Each side of a pallet cart's welded frame needs a wall that carries two wheel bearings and two deck guides. Take x from its middle and heights from the belly. End panels stand at x = ±540, with bends of 5 mm inside radius at the top. Bearing housings with 86 mm pilots and six M8 screws on a 104 mm circle sit at x = ±414, height 85.5; each brings 4.4 kN, 28 mm outside the wall. Guide rollers of 90 mm turn at x = ±428, 22 mm inside the wall's inner face, up to height 22.5. Guide blocks at x = -291 and 241 have M12 screws 50 mm apart at height 53, and 6 mm dowels 54 mm apart at height 130. Between x = ±328 the lift heads come down to height 141; the deck's load enters the frame at x = ±268.5. Corner fittings use M5 at x = ±492, heights 75 and 135, M4 at x = ±495 and ±525, height 43, and a cable at x = ±502, height 94. We need 600 a year.

Wheel loads enter this wall near its ends and the deck's load nearer the middle, so it works as a beam on edge. With 4.4 kN acting 145 mm from the deck's load, the bending is 640 N m. At the dowel notches 125 mm of height is left, and the stress is about 31 MPa.

Thickness comes from the threads: 8 mm gives the housings' M8 screws one diameter of grip. S355 plate is laser cut; the bearing seats, notches and threads are then milled while it is still a loose plate that fits the machine.

The top edge stands at 156 mm over the axles and drops to 138 in the middle, 3 mm under the lowered lift heads. Notches 84 mm wide clear the rollers. Each guide block hangs by its dowels in open notches. One notch is 6.05 mm wide and places its block; the other three are 8 mm, so the second block can shift to suit the deck. Its M12 screws, in 13.5 mm holes, let it go 0.75 mm each way.

The model, in FreeCAD:

```python
"""Side wall, lying flat: y is the height from the belly, and z = 0 is the inner face."""

import math
import FreeCAD as App
import Part
from FreeCAD import Vector

CLEAR = {3: 3.4, 4: 4.5, 5: 5.5, 6: 6.6, 8: 9, 10: 11, 12: 13.5}
DOWEL_D = 6
END_X = 545  # outer faces of the end panels
END_T = 5
WALL_T = 8
WALL_TOP, WALL_LOW = 156, 138  # at the axles, and under the lift heads
INSIDE_X = END_X - END_T
EDGE_Z = 2  # the wall's lower edge; the belly, at 0, is the underside of rubber strips below the floor
BAY = (192, 345)  # faces of the frame's cross members; the low top edge ends 5 mm short of the outer ones
AXLE_X, AXLE_Z = 414, 85.5
HOUSING_PCD = 104
HOUSING_SCREWS = 6
PILOT_D = 86
GUIDE_X = 428
GUIDE_NOTCH = (84, 24)
HEAD_X = 266
GUIDE_PIN_X = -25
BLOCK_PITCH, BLOCK_SCREW_Z = 50, 53
BLOCK_DOWEL_PITCH, BLOCK_DOWEL_DROP, BLOCK_FLOAT = 54, 8, 1  # each block hangs by two dowels in notches of the wall
CORNER_POSTS = ((-492, 135), (-492, 75))
LOOK_AT = (-521, 113)
LOOK_TILT = 45
LOOK_BEND = 27
CORNER_WAY = (LOOK_AT[0] + LOOK_BEND * math.sin(math.radians(LOOK_TILT)), LOOK_AT[1] - LOOK_BEND * math.cos(math.radians(LOOK_TILT)))
WALL_WAY = (20, 15)
RAIL_SENSOR_X, RAIL_SENSOR_Z, RAIL_SENSOR_PITCH = 510, 43, 30


def mirrored(*values):
    return [s * v for v in values for s in (-1, 1)]


def circle_of(pcd, count, start):
    return [(pcd / 2 * math.cos(a), pcd / 2 * math.sin(a)) for a in (math.radians(start + 360 * k / count) for k in range(count))]


WALL_M8 = [(x + u, AXLE_Z + v) for x in mirrored(AXLE_X) for u, v in circle_of(HOUSING_PCD, HOUSING_SCREWS, 30)]
WALL_M5 = [(x, z) for u, z in CORNER_POSTS for x in mirrored(u)]
WALL_M4 = [(x + u, RAIL_SENSOR_Z) for x in mirrored(RAIL_SENSOR_X) for u in mirrored(RAIL_SENSOR_PITCH / 2)]
BLOCK_SCREW_X = [x + GUIDE_PIN_X + u for x in mirrored(HEAD_X) for u in mirrored(BLOCK_PITCH / 2)]
BLOCK_DOWEL_X = [x + GUIDE_PIN_X + u for x in mirrored(HEAD_X) for u in mirrored(BLOCK_DOWEL_PITCH / 2)]
WALL_NOTCHES = list(zip(BLOCK_DOWEL_X, [DOWEL_D + 0.05] + 3 * [DOWEL_D + 2 * BLOCK_FLOAT]))


def upright(shape):
    return [e for e in shape.Edges if e.BoundBox.ZLength > WALL_T / 2]


def rounded_cutter(x, y, width, height, radius):
    """Block centred on (x, y) with rounded upright edges, 1 mm proud of both faces of the wall."""
    block = Part.makeBox(width, height, WALL_T + 2, Vector(x - width / 2, y - height / 2, -1))
    return block.makeFillet(radius, upright(block))


def wall_notch(x, width):
    return rounded_cutter(x, WALL_LOW, width, 2 * BLOCK_DOWEL_DROP + DOWEL_D, 2.5)


wall = Part.makeBox(2 * INSIDE_X, WALL_TOP - EDGE_Z, WALL_T, Vector(-INSIDE_X, EDGE_Z, 0))
top_corners = [e for e in upright(wall) if e.CenterOfMass.y > WALL_TOP - 1]
wall = wall.makeFillet(END_T, top_corners)  # clear of the panels' bends

wall = wall.cut(rounded_cutter(0, WALL_TOP, 2 * BAY[1] - 10, 2 * (WALL_TOP - WALL_LOW), 5))
for x in mirrored(GUIDE_X):
    wall = wall.cut(rounded_cutter(x, 0, GUIDE_NOTCH[0], 2 * GUIDE_NOTCH[1], 4))

for d, spots in (
    (PILOT_D, [(x, AXLE_Z) for x in mirrored(AXLE_X)]),
    (CLEAR[12], [(x, BLOCK_SCREW_Z) for x in BLOCK_SCREW_X]),
    (WALL_WAY[0], [(x, CORNER_WAY[1]) for x in mirrored(CORNER_WAY[0])]),
    (8, WALL_M8), (5, WALL_M5), (4, WALL_M4),
):
    for x, y in spots:
        wall = wall.cut(Part.makeCylinder(d / 2, WALL_T + 2, Vector(x, y, -1)))

for x, width in WALL_NOTCHES:
    wall = wall.cut(wall_notch(x, width))

result = wall.removeSplitter()
Part.show(result)
```
